The floor that 24 round-bottomed test tubes stand on, inside a glass vacuum chamber. Datum: the shelf's centre.

- Tubes: 10, 12, 13 or 16 mm diameter, upright, two rows of 12, pitch 22, rows 36 apart.
- Posts: 9.525 mm, at 77 mm left and right. Clips below and above leave 8.09 mm between them, and the upper one can ride up another 0.8 on thick sheet.
- Two heights. At the lower, the glass room is 271.8 x 69.8 mm with 6 mm corners. The glass must centre the shelf.
- Also at the lower height, a round nut of 31 mm diameter stands in from the front wall on the centreline, its axis 8 mm below the shelf's underside. It ends 25.8 mm in front of the centre. Its 20 mm shank ends at 25.3.
- Load: about 6 N of full tubes.
- Solvent drips; 1,000 a year.

Four tube sizes have to stand upright on one plate. A 10.5 mm drill leaves a dimple that suits them all: the 10 mm tube sits on the drill's cone, and the larger ones rest on the rim. Each dimple is 6 mm deep at its point and leaves 1.9 mm of floor.

The plate is PP sheet of 7.94 mm, 0.15 under the space between the clips, drilled and milled from one side. At 269.5 x 68.5 mm it has about 1.2 mm of play at each end and 0.7 at each side, so the glass keeps the tubes in place. Corners of 8 mm clear the glass's. The post holes are 9.8 mm.

The nut would block the lower position, so the front edge has a bay, 36 wide and 9.7 deep. With the shelf centred, it clears the nut by about 1.3 mm and the shank's end by 0.8. At the end of the shelf's play, about 0.1 is left at the shank. Going deeper would cost strength: only 1.3 mm is left between the bay and the nearest dimples.

The part in build123d (millimetres):

```python
"""Dimple shelf, centred in plan. Its underside is at z = 0, and its front faces -Y."""

from math import radians, tan
from build123d import *

PITCH, PER_ROW, ROW_GAP = 22, 12, 36
PORTS = [((i - (PER_ROW - 1) / 2) * PITCH, y) for y in (-ROW_GAP / 2, ROW_GAP / 2) for i in range(PER_ROW)]
SHELF_L, SHELF_W, SHELF_T, SHELF_R = 269.5, 68.5, 7.94, 8  # the glass centres the shelf
BAY_W, BAY_DEPTH, BAY_R = 36, 9.7, 5  # in the dimple shelf: clears the wall nut at the low level
POST_X = 77
POST_HOLE = 9.8
POSTS = [(-POST_X, 0), (POST_X, 0)]
DIMPLE_D = 10.5
DIMPLE_DEPTH = 6
POINT = 118  # drill point


def section(*points):
    """Half section of a round piece, from (diameter, z) points."""
    with BuildSketch(Plane.XZ) as half:
        with BuildLine():
            Polyline([(d / 2, z) for d, z in points], close=True)
        make_face()
    return half.sketch.face()


def point_depth(d, angle=POINT):
    return d / 2 / tan(radians(angle / 2))


def drilled(d, depth):
    """A blind hole down from z = 0, with the drill's point."""
    with BuildPart() as hole:
        revolve(section((0, 0), (d, 0), (d, -depth), (0, -depth - point_depth(d))), Axis.Z)
    return hole.part


def dimple_outline():
    with BuildSketch() as outline:
        RectangleRounded(SHELF_L, SHELF_W, SHELF_R)
        with Locations((0, -SHELF_W / 2)):
            RectangleRounded(BAY_W, 2 * BAY_DEPTH, BAY_R, mode=Mode.SUBTRACT)
        fillet([v for v in outline.vertices().group_by(Axis.Y)[0] if abs(v.X) < BAY_W], BAY_R / 2)
    return outline.sketch


def shelf_plate(outline, thickness):
    with BuildPart() as plate:
        extrude(outline, amount=thickness, dir=(0, 0, 1))
        with Locations(*POSTS):
            Hole(POST_HOLE / 2)
    return plate.part


with BuildPart() as shelf:
    add(shelf_plate(dimple_outline(), SHELF_T))
    with Locations((0, 0, SHELF_T)), Locations(*PORTS):
        add(drilled(DIMPLE_D, DIMPLE_DEPTH - point_depth(DIMPLE_D)), mode=Mode.SUBTRACT)

result = shelf.part
```
